Design the outer tube of a servo motor that stands in a row of tightening spindles at 52 mm centres.

- It spans 182.5 mm between two end shields with 50 mm collars.
- Rear shield: 46.95 mm spigot, 8 mm long. Front shield: the same diameter, 10 mm long.
- Each shield has a 2 mm radial pin at the top, 2.5 mm from the tube's end, reaching out to 25 mm radius.
- The stator stack is 46 mm across and 138 mm long, and starts 24 mm from the rear end. It goes in from the front and must stay tight when 80 K warm, at 5.5 N m peak.
- The end windings are 37.5 mm across.
- Six M3 bolts run through the tube at 21 mm radius, in grooves along the outside of the stack.
- The spigots are set in a film of sealant. A cable channel 16 mm wide lies along the top of the tube, over both ends.
- The tube carries motor heat to the air and resists oil mist.
- No more than 51 mm across.
- 1,000 a year.

A stator of 46 mm inside 51 mm leaves at most 2.5 mm of wall, which must also shed heat. I take drawn 6061 tube, 50 mm outside, and bore it from both ends.

The stator's bore is 45.92 mm, a shrink of 0.08 mm. Aluminium grows about 0.04 mm more than the steel stack over 80 K, so half the grip is left. Cold, the hoop stress is at most 0.08/46 × 69,000 = 120 MPa, which 6061-T6 bears. Behind the stack the bore narrows to 45.3 mm, and that shoulder sets its position. It can't be much narrower: the bolts reach out to 22.5 mm radius, which leaves them 0.15 mm.

Both ends open to 47 mm for the shields. From the front, the pilot bore runs into the stator's bore by a taper, which leads the stack in. At the pilots the wall is only 1.5 mm, too thin for a blind keyway, so the pins stand in 2.1 mm notches cut right through. The spigots close these from inside, and their sealant keeps the mist out. The outside is anodised.

The part in FreeCAD (millimetres):

```python
"""Motor tube, along z, with its rear end on z = 0 and its top toward +y.

A station is a distance from the rear face of the spindle, which lies 100 mm behind the tube.
"""

import FreeCAD as App
import Part
from FreeCAD import Vector

SHRINK = 0.08  # the stator in its tube: half of it is left when the motor is 80 K warm
EDGE = 0.3  # chamfers at the mouths of the pilot bores
KEYWAY_W = 2.1
TUBE_AT = 100
TUBE_END = 282.5
BODY_D = 50
STATOR_D = 46
STACK_AT = 124
TUBE_REAR_BORE = 45.3
TUBE_PILOT_D = 47
REAR_SPIGOT_L = 8
FRONT_SPIGOT_L = 10
TUBE_NOTCH_L = 3


def half_section(outside, inside):
    """A half section, rear to front. Corners are (diameter, station)."""
    points = [Vector(d / 2, 0, station - TUBE_AT) for d, station in outside + inside[::-1]]
    return Part.Face(Part.makePolygon(points + points[:1]))


REAR_SHIELD_END, FRONT_SHIELD_AT = TUBE_AT + REAR_SPIGOT_L, TUBE_END - FRONT_SPIGOT_L
MOTOR_TUBE = half_section(
    [(BODY_D, TUBE_AT), (BODY_D, TUBE_END)],
    [(TUBE_PILOT_D + 2 * EDGE, TUBE_AT), (TUBE_PILOT_D, TUBE_AT + EDGE),
     (TUBE_PILOT_D, REAR_SHIELD_END + 0.5), (TUBE_REAR_BORE, REAR_SHIELD_END + 0.5), (TUBE_REAR_BORE, STACK_AT),
     (STATOR_D - SHRINK, STACK_AT), (STATOR_D - SHRINK, FRONT_SHIELD_AT - 2.5), (TUBE_PILOT_D, FRONT_SHIELD_AT - 0.5),
     (TUBE_PILOT_D, TUBE_END - EDGE), (TUBE_PILOT_D + 2 * EDGE, TUBE_END)],
)


def tube_notches():
    """For the shields' clocking pins; the channel covers them."""
    r, y = KEYWAY_W / 2, BODY_D / 2
    notches = []
    for z in (0, TUBE_END - TUBE_AT):
        rear, front = z - TUBE_NOTCH_L, z + TUBE_NOTCH_L
        slot = Part.Wire([
            Part.LineSegment(Vector(r, y, rear), Vector(r, y, front)).toShape(),
            Part.Arc(Vector(r, y, front), Vector(0, y, front + r), Vector(-r, y, front)).toShape(),
            Part.LineSegment(Vector(-r, y, front), Vector(-r, y, rear)).toShape(),
            Part.Arc(Vector(-r, y, rear), Vector(0, y, rear - r), Vector(r, y, rear)).toShape(),
        ])
        notches.append(Part.Face(slot).extrude(Vector(0, TUBE_PILOT_D - BODY_D, 0)))
    return notches


tube = MOTOR_TUBE.revolve(Vector(0, 0, 0), Vector(0, 0, 1), 360)
for notch in tube_notches():
    tube = tube.cut(notch)

result = tube
Part.show(result)
```
